- Job: keeps a drone's folding arm open in flight, by pulling on a fixed pin beside the joint.
- Datum: the axis of the shaft that turns it; the pin lies level with it.
- Pin: 12 mm in diameter, 50 mm away, adjustable by 0.8 mm either way to set the grip.
- Shaft end: an 11 mm square, 7.8 mm long, with a screw and washer that clamp the part. When shut, its sides stand 5 degrees off the line to the pin, rising away from the pin.
- Motion: from shut, the far end swings 45 degrees down. It then rests on a 10 mm stop pin, 33.2 mm below the shaft and 2.1 mm beyond it, away from the first pin.
- Worst pull: 7.1 kN. This must not turn the part open.
- Closing by hand must draw the last gap of the joint shut.
- Dust, rain, repeated use.
- Yearly need: 120.

To keep the pull from opening it, the seat for the pin is an arc of 56 mm radius about the shaft's own axis. The force then passes through the shaft and has no lever. At the mouth the arc runs out into a ramp that draws the pin in by about 1.3 mm as the hook rises.

The blank is a rounded bar 40 mm high and 8 mm thick, whose jaw end swells to a round of 22.5 mm radius; it is 92 mm long over all. Its lower edge is also the face that lands on the stop pin, and runs straight for 11 mm past that spot before it swells. The weakest section lies below the jaw: 16 × 8 mm, 16 mm off the line of pull. At 7.1 kN a straight bar of that size would see about 390 MPa of bending and tension together, but the tight bend round the jaw's 6.5 mm foot raises the inner edge to about 600 MPa. That rules out mild steel. 42CrMo4, bought quenched and tempered to 30 HRC, yields at about 700 MPa, so that edge holds the worst pull with about 15% to spare. Without the swell only 11.8 mm would be left under the jaw, and the edge would see about 880 MPa and yield.

The flat form is laser-cut with two 8 mm holes in the shank. The square is broached, 5 degrees off the long axis, and the jaw is milled because its arc must be true. Zinc plating comes last.

The part in CadQuery (millimetres):

```python
"""Lock hook. Its seat is concentric with the shaft, so that the load cannot open it; a ramp at the mouth draws the joint shut.
Drawn as it stands when shut: the shaft along Z, the pin toward -X, and Y up."""

import math
import cadquery as cq

DIHEDRAL = 5
RUNNING = 0.05  # play of the shaft's square in its hole
LOCK_REACH = 50
LOCK_T = 8
LOCK_SQUARE = 11
LOCK_HOOK_R = 20
JAW_PLAY = 1
JAW_FOOT_T = 16  # metal under and round the foot of the jaw, where the pull bends the hook most
STUD_D = 12
LOCK_HOOK_HOLE_D, LOCK_HOOK_HOLES = 8, [(-18, 0), (-32, 0)]


def polar(radius, angle):
    return radius * math.cos(math.radians(angle)), radius * math.sin(math.radians(angle))


def underside():
    return cq.Workplane("XY", origin=(0, 0, -LOCK_T / 2))


def drive_hole(angle):
    """The hole that fits the lock shaft's square."""
    side = LOCK_SQUARE + RUNNING
    return underside().rect(side, side).extrude(LOCK_T).rotate((0, 0, 0), (0, 0, 1), angle)


def lock_hook_blank():
    foot = (
        underside()
        .moveTo(*polar(LOCK_REACH - JAW_PLAY / 2, 182))  # the centre of the jaw's foot
        .circle((STUD_D + JAW_PLAY) / 2 + JAW_FOOT_T)
        .extrude(LOCK_T)
    )
    holes = underside().pushPoints(LOCK_HOOK_HOLES).circle(LOCK_HOOK_HOLE_D / 2).extrude(LOCK_T)
    return (
        underside()
        .moveTo(-LOCK_REACH / 2, 0)
        .slot2D(LOCK_REACH + 2 * LOCK_HOOK_R, 2 * LOCK_HOOK_R)
        .extrude(LOCK_T)
        .union(foot)
        # The swell runs out before the spot that lands on the stop pin
        .edges("|Z")
        .edges(cq.selectors.NearestToPointSelector((-LOCK_REACH, -LOCK_HOOK_R, 0)))
        .fillet(10)
        .cut(drive_hole(DIHEDRAL))
        .cut(holes)
    )


def stud_path():
    """The curved slot that the stud travels in, round at both ends."""
    middle = LOCK_REACH - JAW_PLAY / 2
    half = (STUD_D + JAW_PLAY) / 2
    inner, outer = middle - half, middle + half
    (foot_x, foot_y), (foot_dx, foot_dy) = polar(middle, 182), polar(half, 182 + 90)
    (mouth_x, mouth_y), (mouth_dx, mouth_dy) = polar(middle, 150), polar(half, 150 - 90)
    return (
        underside()
        .moveTo(*polar(inner, 150))
        .threePointArc(polar(inner, 166), polar(inner, 182))
        .threePointArc((foot_x + foot_dx, foot_y + foot_dy), polar(outer, 182))
        .threePointArc(polar(outer, 166), polar(outer, 150))
        .threePointArc((mouth_x + mouth_dx, mouth_y + mouth_dy), polar(inner, 150))
        .close()
        .extrude(LOCK_T)
    )


seat = LOCK_REACH + STUD_D / 2
ramp = (
    underside()
    .polyline([polar(seat - 0.5, 176), polar(LOCK_REACH, 155), polar(seat + 2.5, 155)])
    .close()
    .extrude(LOCK_T)
)
hook = lock_hook_blank().cut(stud_path()).cut(ramp)

result = hook
```
